Under the 20 mm deck of a welding positioner's cradle hangs a 55 kg gear motor, whose pinion reaches up through a 130 mm hole to turn the table. This part joins motor and deck, and must let the pinion be set to 0.2 mm of backlash, then again as the teeth wear. The pinion's axis is the datum. The gear unit has a 200 mm face with a 130 mm spigot and six M10 threads on a 165 mm circle. An M10 adjusting screw pushes from behind, 13 mm below the deck. There is room for 141 mm behind the axis and 149 mm ahead. The teeth push with up to 20 kN, the unit's torque reaches 1.08 kN·m, and the cradle tilts through 120°. The unit must come off downward. Sixty are needed a year.

The part must slide, then hold as if it were solid. It is a flat S235 plate, 225 x 300 x 20 mm, clamped against the deck by four M16 screws from below.

The screws pass through slots that allow 2 mm each way. Backlash changes by 2 x tan 20° = 0.73 of the movement, so 0.2 mm needs only 0.27 mm of slide and the rest serves wear. Each screw clamps with about 70 kN and holds 10.5 kN by friction. Tooth force and torque together ask for about 8 kN of the worst one.

A 130 mm bore centres the gear unit and lets the pinion through. The unit's six M10 heads are sunk 11 mm, so the upper face lies flat on the deck. The 20 mm edge gives the adjusting screw something to push on. The plate is laser-cut with its slots; the bore and the counterbores are milled.

The part in CadQuery (millimetres):

```python
"""Reducer slide. It carries the rotation drive, and is screwed under the deck from below."""

import cadquery as cq

HEAVY = 20
FACE_PCD = 165
FACE_SPIGOT = 130
SLIDE_FRONT, SLIDE_REAR, SLIDE_W = 100, -125, 300  # the rotation reducer's plate, from the pinion's axis
SLIDE_SCREWS, SLIDE_TRAVEL = [(x, y) for x in (-90, 30) for y in (-125, 125)], 2  # it slides each way to set the backlash
CLEAR = {4: 4.5, 5: 5.5, 6: 6.6, 8: 9, 10: 11, 12: 13.5, 16: 17.5}
SINK = {4: (8, 4.5), 8: (15, 8.5), 10: (18, 11), 12: (20, 13)}  # counterbores: diameter, depth

slide = (
    cq.Workplane("XY")
    .box(SLIDE_FRONT - SLIDE_REAR, SLIDE_W, HEAVY, centered=(False, True, False))
    .translate((SLIDE_REAR, 0, 0))
    .edges("|Z")
    .fillet(10)
    .faces(">Z")
    .workplane(origin=(0, 0, HEAVY))
    .pushPoints(SLIDE_SCREWS)
    .slot2D(2 * SLIDE_TRAVEL + CLEAR[16], CLEAR[16])
    .cutThruAll()
    .pushPoints([(0, 0)])
    .hole(FACE_SPIGOT)  # pilot of the reducer
    .polarArray(FACE_PCD / 2, 30, 360, 6)
    .cboreHole(CLEAR[10], *SINK[10])
)

result = slide
```
